This flange closes the far end of a winch drum and anchors the rope. Distances are from its rope face and from the drum's axis.

Requirements:
- It fits a 32.8 mm spigot on the barrel. The spigot ends at a 38 mm shoulder, 6.5 mm into the rope space, and rope must lie flush over the joint.
- Rope of 4.8 mm fills the drum to 57 mm radius.
- A 12.5 mm ball on the rope's end must pass through and hold behind the flange.
- A plain rope end is held behind the flange by a clamp on a 1/4 in carriage bolt with a 6.35 mm square neck.
- The frame's wall is 16.1 mm behind the rope face. The crank shaft's bush comes within 69.9 mm of the drum's axis.
- Four wraps always stay on, so the anchor sees about 360 N of the 4,450 N pull.
- Outdoor use; 3,000 a year.

Rope wedges a flange outward, so a flat disc would have to be thick. I draw this one from 2.5 mm S355 sheet and turn its edge away from the rope. The 13 mm rim stiffens it and stops 3.1 mm short of the wall. At 66 mm radius it stands 9 mm above the full rope and 3.9 mm clear of the bush.

The centre is drawn the other way into a collar, 33 mm inside and 38 mm outside. It reaches 6.5 mm to the barrel's shoulder, where it is welded, flush under the rope. Corner radii of 4 and 7.5 mm suit the draw.

The ball passes a 13 mm hole at 46 mm radius. Two 7 mm slots lead inward from it; the rope slides along one and the ball can't follow. A 6.8 mm square hole at 35.5 mm radius keeps the carriage bolt from turning. All openings are pierced after drawing, which would otherwise distort them.

The model, in FreeCAD:

```python
"""Anchor flange."""

import FreeCAD as App
import Part
from FreeCAD import Vector
from math import cos, radians, sin, tan

FLANGE_D, FLANGE_T, FLANGE_DEPTH, FLANGE_CORNER, FLANGE_FLARE = 132, 2.5, 13, 7.5, 12
NEAR_RIM = 9  # for the drum's other flange; this one keeps the full FLANGE_DEPTH
BARREL_D, COLLAR_BEND = 38, 4
COLLAR_L = 6.5
BALL_HOLE, BALL_AT, ROPE_SLOT_W, ROPE_SLOT_L, ROPE_SLOT_ANGLE = 13, 46, 7, 29, 137
CLAMP_AT = 35.5
CLAMP_ANGLE = -90
CLAMP_HOLE = 6.8


def polar(r, angle):
    return r * cos(radians(angle)), r * sin(radians(angle))


def flange_section(depth=FLANGE_DEPTH, collar=COLLAR_L):
    """Half a drum flange: the rope lies at z < 0, round the collar; the rim turns away from it."""
    flare = tan(radians(FLANGE_FLARE))
    corner = FLANGE_D / 2 - FLANGE_DEPTH * flare
    rim_x = corner + depth * flare
    turn = 90 - FLANGE_FLARE
    bend_centre = Vector(BARREL_D / 2 + COLLAR_BEND, 0, -COLLAR_BEND)
    corner_centre = Vector(corner - FLANGE_CORNER * tan(radians(turn / 2)), 0, FLANGE_CORNER)

    def arc_points(centre, r, angles):
        return [centre + Vector(r * cos(radians(a)), 0, r * sin(radians(a))) for a in angles]

    bend_angles = (180, 135, 90)
    corner_angles = (-90, -90 + turn / 2, -FLANGE_FLARE)
    bend = arc_points(bend_centre, COLLAR_BEND, bend_angles)
    rim = arc_points(corner_centre, FLANGE_CORNER, corner_angles)
    inner_bend = arc_points(bend_centre, COLLAR_BEND + FLANGE_T, bend_angles)
    inner_rim = arc_points(corner_centre, FLANGE_CORNER - FLANGE_T, corner_angles)

    bottom = Vector(BARREL_D / 2, 0, -collar)
    inner_bottom = Vector(BARREL_D / 2 - FLANGE_T, 0, -collar)
    top = Vector(rim_x, 0, depth)
    inner_top = Vector(rim_x - FLANGE_T / cos(radians(FLANGE_FLARE)), 0, depth)

    edges = [
        Part.LineSegment(bottom, bend[0]),
        Part.Arc(*bend),
        Part.LineSegment(bend[2], rim[0]),
        Part.Arc(*rim),
        Part.LineSegment(rim[2], top),
        Part.LineSegment(top, inner_top),
        Part.LineSegment(inner_top, inner_rim[2]),
        Part.Arc(*reversed(inner_rim)),
        Part.LineSegment(inner_rim[0], inner_bend[2]),
        Part.Arc(*reversed(inner_bend)),
        Part.LineSegment(inner_bend[0], inner_bottom),
        Part.LineSegment(inner_bottom, bottom),
    ]
    return Part.Face(Part.Wire([e.toShape() for e in edges]))


def make_drum_flange(rim=NEAR_RIM):
    return flange_section(rim).revolve(Vector(0, 0, 0), Vector(0, 0, 1), 360)


def make_slot(length, width, z, height):
    """A slot along x, its first end centred on the z axis."""
    r = width / 2
    edges = [
        Part.LineSegment(Vector(0, -r, z), Vector(length, -r, z)),
        Part.Arc(Vector(length, -r, z), Vector(length + r, 0, z), Vector(length, r, z)),
        Part.LineSegment(Vector(length, r, z), Vector(0, r, z)),
        Part.Arc(Vector(0, r, z), Vector(-r, 0, z), Vector(0, -r, z)),
    ]
    return Part.Face(Part.Wire([e.toShape() for e in edges])).extrude(Vector(0, 0, height))


flange = make_drum_flange(FLANGE_DEPTH)

cut_z, cut_h = -1, FLANGE_T + 2

# a swaged ball goes through here, and the rope slides down a slot
holes = Part.makeCylinder(BALL_HOLE / 2, cut_h, Vector(BALL_AT, 0, cut_z))
for angle in (ROPE_SLOT_ANGLE, -ROPE_SLOT_ANGLE):
    slot = make_slot(ROPE_SLOT_L, ROPE_SLOT_W, cut_z, cut_h)
    slot.rotate(Vector(0, 0, 0), Vector(0, 0, 1), angle)
    slot.translate(Vector(BALL_AT, 0, 0))
    holes = holes.fuse(slot)

# neck of the carriage bolt
x, y = polar(CLAMP_AT, CLAMP_ANGLE)
neck = Part.makeBox(CLAMP_HOLE, CLAMP_HOLE, cut_h, Vector(x - CLAMP_HOLE / 2, y - CLAMP_HOLE / 2, cut_z))

result = flange.cut(holes.removeSplitter()).cut(neck).removeSplitter()
Part.show(result)
```
